This part holds a plano-convex lens, 1.5 mm across with a rim 0.35 mm thick, on the axis of a tiny camera. Around it stand four holder walls, each 0.1 mm thick, that enclose a 2.34 mm square centred on the lens axis; they can be slotted anywhere within 0.5 mm of their middles, but nothing may stick out past their outer faces. The lens's flat side must lie 0.3 mm ahead of the image sensor, level with the seat's rear face, the load is only the 5 mg lens being shaken, and ten are needed a year.

With almost no load, the seat's job is to centre the lens and square up the walls. It is a flat plate, laser cut from 0.2 mm phenolic laminate. That thickness holds the lens by 0.2 mm of its 0.35 mm rim and leaves the rest for a bead of glue.

The body is 2.32 mm square, so it fits the 2.34 mm space with 0.01 mm to spare on each side. On each side a tab 0.7 mm wide passes through a slot in the wall and ends flush with its outer face, 2.54 mm across the pair, as long as the body is centred. But each tab is 0.11 mm long and the wall only 0.1 mm thick, so where a wall lies against the body the tab sticks out by 0.01 mm, which the brief forbids. The tabs must be shortened to 2.52 mm across the pair. The walls are put on over the tabs from the four sides, as the seat is too wide there to drop between standing walls. The tabs fix the lens's place along the walls without a jig, and they keep the four walls in line while the glue cures. They don't stop a wall from sliding straight off, so the walls must be held in until then.

The hole is 1.54 mm, or 0.04 mm over the lens, so the lens can be at most 0.02 mm off the hole's middle. The body can itself shift 0.01 mm each way between the walls, or 0.014 mm cornerwise, so the lens can be at most 0.034 mm off the axis. At the narrowest place, by the roots of the tabs, 0.44 mm of material remains around it.

CAD program (FreeCAD, mm):

```python
"""Lens seat."""

import FreeCAD as App
import Part
from FreeCAD import Vector

carbon_t, carbon_thick_t = 0.1, 0.2     # sheet for the holder walls, and for this seat
glue_gap = 0.02                     # across a glued slot
rod_play = 0.04                     # across the lens in its hole, and across the sensor between the walls
sensor_w = 2.3
wall_tab_w = 0.7
holder_w = sensor_w + rod_play + 2 * carbon_t
lens_d = 1.5

inside = holder_w - 2 * carbon_t - glue_gap


def plate(w, h):
    return Part.makeBox(w, h, carbon_thick_t, Vector(-w / 2, -h / 2, 0))


seat = plate(inside, inside).multiFuse([
    plate(holder_w, wall_tab_w),
    plate(wall_tab_w, holder_w),
]).removeSplitter()
result = seat.cut(Part.makeCylinder((lens_d + rod_play) / 2, carbon_thick_t))

Part.show(result)
```
